When our tube rack is turned over, it stands on four of these, one near each corner of its sloping roof. Each goes into a 3.2 mm hole through a 2.8 mm aluminium wall, pushed in from outside by hand, and must stay there. The hole has a 0.4 mm lead-in outside, and its inner side is open.

Take the hole's centre on the outer surface as datum. The wall lies at 10° to the bench. Other parts of the rack reach 2.7 mm toward the bench from the datum, measured square to the bench, so the foot has to reach further. Sideways there is room for a radius of 6 mm.

Closing a tube's cap puts up to 25 N on one foot. The rack mustn't slide on a wet bench. It is wiped with water and 70% ethanol and used at 4 to 60 °C. We need 12,000 a year.

Grip on a wet bench and a push fit by hand both point to rubber. EPDM stands water and ethanol, and compression moulding suits a small round part with its parting line at the head's shoulder.

The head is 7.8 mm across and 4 mm high. Its top is domed by 1.1 mm, so it meets the bench on a curved surface although the wall is tilted 10°. It reaches 4.05 mm from the datum, 1.35 mm beyond the rack's other parts. Spread over the whole head, 25 N is about 0.5 MPa. But the dome touches on a smaller spot. Taken as a ball of 7.5 mm radius on a flat, in rubber with a modulus of 5 MPa, it sinks by about 1 mm under 25 N, or some 0.6 mm if the thin head stiffens it. A 3 mm head would have only 0.4 mm to give, so the rack's other parts would touch the bench while a cap is pressed shut. The 4 mm head keeps them some 0.3 mm clear of it even when the dome sinks by 1 mm.

The 3.3 mm stem is lightly squeezed in its hole. Behind the wall, a 4 mm barb catches with 0.1 mm to spare. It tapers to 2.6 mm to start in the hole, and is small enough to strip from the mould.

The part in CadQuery (millimetres):

```python
"""Foot. A push-in foot for a wall 2.8 mm thick. Origin: the middle of the head's underside, at the hole's centre on the wall's outer surface; z points out of the wall, toward the bench."""

import math

import cadquery as cq

ROOF_T = 2.8
FOOT_D, FOOT_H, FOOT_DOME, FOOT_EDGE_R = 7.8, 4, 1.1, 0.5  # stands 1.35 beyond the rack's other parts, as the dome sinks by up to 1
STEM_D = 3.3
BARB_D, BARB_L, BARB_GAP, TIP_D = 4, 1.5, 0.1, 2.6  # catches behind the roof
wall = ROOF_T

edge, neck = (FOOT_D / 2, FOOT_H - FOOT_DOME), wall + BARB_GAP
dome_r = ((FOOT_D / 2) ** 2 + FOOT_DOME**2) / (2 * FOOT_DOME)
half_angle = math.atan2(FOOT_DOME, FOOT_D / 2)
dome_mid = (dome_r * math.sin(half_angle), FOOT_H - dome_r * (1 - math.cos(half_angle)))

result = (
    cq.Workplane("XZ")
    .moveTo(0, FOOT_H)
    .threePointArc(dome_mid, edge)
    .lineTo(FOOT_D / 2, 0)
    .lineTo(STEM_D / 2, 0)
    .lineTo(STEM_D / 2, -neck)
    .lineTo(BARB_D / 2, -neck)
    .lineTo(TIP_D / 2, -neck - BARB_L)
    .lineTo(0, -neck - BARB_L)
    .close()
    .revolve(360, (0, 0), (0, 1))
    .edges(cq.selectors.NearestToPointSelector((0, 0, FOOT_H - FOOT_DOME)))
    .fillet(FOOT_EDGE_R)
)
```
